The upper pivot of a panning camera pod, through which the pod is also driven. All distances are from the pod's centre, along the pan axis.

- Pod: aluminium wall with a 10 mm bore, from 18.5 to 23 mm.
- Lip seal for a 12 mm shaft, 23.5 to 26.5 mm, pushed on over the outer end together with the bearing's housing.
- Ball bearing 9 x 14 x 3, at 28 to 31 mm.
- Clutch stack: 0.5 mm lining from 31.7 mm, gear with a 6 mm bore from 32.2 to 34.2 mm, lining, then a steel washer at 34.7 to 35.2 mm that must turn with this part.
- A cap with an M3 x 8 countersunk screw closes the stack over a 0.2 mm shim, whose inner face is at 35.3 mm. Spring force 170 N.
- Loads: 75 N sideways or 150 N outward along the axis, 0.38 N m at slip.
- Sewage outside the seal. 200 a year.

Each neighbour gets its own diameter, largest at the seal and smaller outward, so everything outside the pod slides on from the free end. That makes it a turned part, in 316 because the seal's collar meets sewage.

A 10.04 mm shank presses 4.5 mm deep into the pod, up to a 12 mm collar. It goes in with retaining compound, which seals the joint: this lies on the pod's side of the lip seal, where the sewage is. The seal runs on that collar. A 30 degree cone from 12 down to 10 mm leads the lips onto it, since the seal arrives blind inside its housing. The cone ends at 28 mm in the bearing's shoulder, which takes the 150 N along the axis at about 10 MPa.

The 8.99 mm bearing seat runs on to 31.7 mm, where its end face carries the first lining. From there a 5.96 mm stub centres the gear, which must be free to slip, so the stub is round there. Only the last 1 mm has two milled flats, 5 mm apart, to hold the washer.

The stub ends at 35.3 mm, where shim and cap land, and it has an M3 thread for the 5.9 mm that the screw reaches in.

The model, in OpenSCAD:

```openscad
// Drive trunnion.

$fn = 96;
eps = 0.01;

PITCH = 0.5;  // M3
LEAD_IN = 0.4;
SLIP = 0.04;
TIGHT = 0.04;
RACE_FIT = 0.01;
SEAL_CONE = 30;
TRUNNION_LEAD = 1;
PAN_W = 2;
PAN_GEAR_Z = 32.2;
PAN_SEAL = [12, 16, 3];
PAN_BEARING = [9, 14, 3];  // 679
PAN_BEARING_Z = 28;
TRUNNION_D = 10;
SEAL_BOSS_H = 1.5;
PAN_SPRING = [9.2, 18, 0.45, 0.8];
PAN_SHIM = [3.1, 6, 0.2];
PAN_SEAT = [6, 5];
LINING_T = 0.5;
PAN_FRICTION_T = 0.5;
PAN_CAP_SPIGOT = 0.5;
PAN_SPRING_Z = PAN_GEAR_Z + PAN_W + LINING_T + PAN_FRICTION_T;
PAN_CAP_Z = PAN_SPRING_Z + PAN_SPRING[3] - PAN_CAP_SPIGOT;
POD_FLAT = 24.5;
POD_WAIST = 37;

r = (PAN_SEAT[0] - SLIP) / 2;
seat = (PAN_BEARING[0] - RACE_FIT) / 2;
step = PAN_GEAR_Z - LINING_T;
top = PAN_CAP_Z - PAN_SHIM[2];

// A blind hole down from z.
module hole(z, d, depth) {
    translate([0, 0, z - depth])
        cylinder(d = d, h = depth + eps);
}

// Blind thread for a screw that reaches so far in; the tap goes past the tip, and the drill past the tap.
module tapped(z, d, pitch, reach) {
    spare = round(10 * (1.5 * pitch + 0.15)) / 10;
    hole(z, d, reach + spare);
    hole(z, d - pitch, reach + 2 * spare);
}

// Two flats on a shaft, down from z.
module mill_flats(size, z, length) {
    d = size[0];
    flats = size[1];
    for (a = [0, 180])
        rotate([0, 0, a])
            translate([flats / 2, -d, z - length])
                cube([d - flats / 2, 2 * d, length + eps]);
}

// Pressed into the pod up to its collar, on which the seal runs; a cone leads the lips onto it.
module trunnion() {
    shank = (TRUNNION_D + TIGHT) / 2;
    collar = PAN_SEAL[0] / 2;
    root = POD_WAIST / 2;
    foot = POD_FLAT - SEAL_BOSS_H;
    shoulder = PAN_BEARING_Z;
    cone_z = shoulder - TRUNNION_LEAD / tan(SEAL_CONE);
    round_r = 0.5;
    chamfer = 0.3;

    rotate_extrude()
        polygon(concat(
            [
                [0, root],
                [shank - LEAD_IN, root],
                [shank, root + LEAD_IN],
                [shank, foot],
                [collar, foot]
            ],
            [for (i = [0:6])
                let (a = SEAL_CONE * i / 6)
                [collar - round_r + round_r * cos(a),
                 cone_z - round_r * tan(SEAL_CONE / 2) + round_r * sin(a)]],
            [
                [collar - TRUNNION_LEAD, shoulder],
                [seat, shoulder],
                [seat, step - chamfer],
                [seat - chamfer, step],
                [r, step],
                [r, top],
                [0, top]
            ]
        ));
}

difference() {
    trunnion();
    mill_flats(PAN_SEAT, top, 2 * PAN_FRICTION_T);
    tapped(top, 3, PITCH, 5.9);
}
```
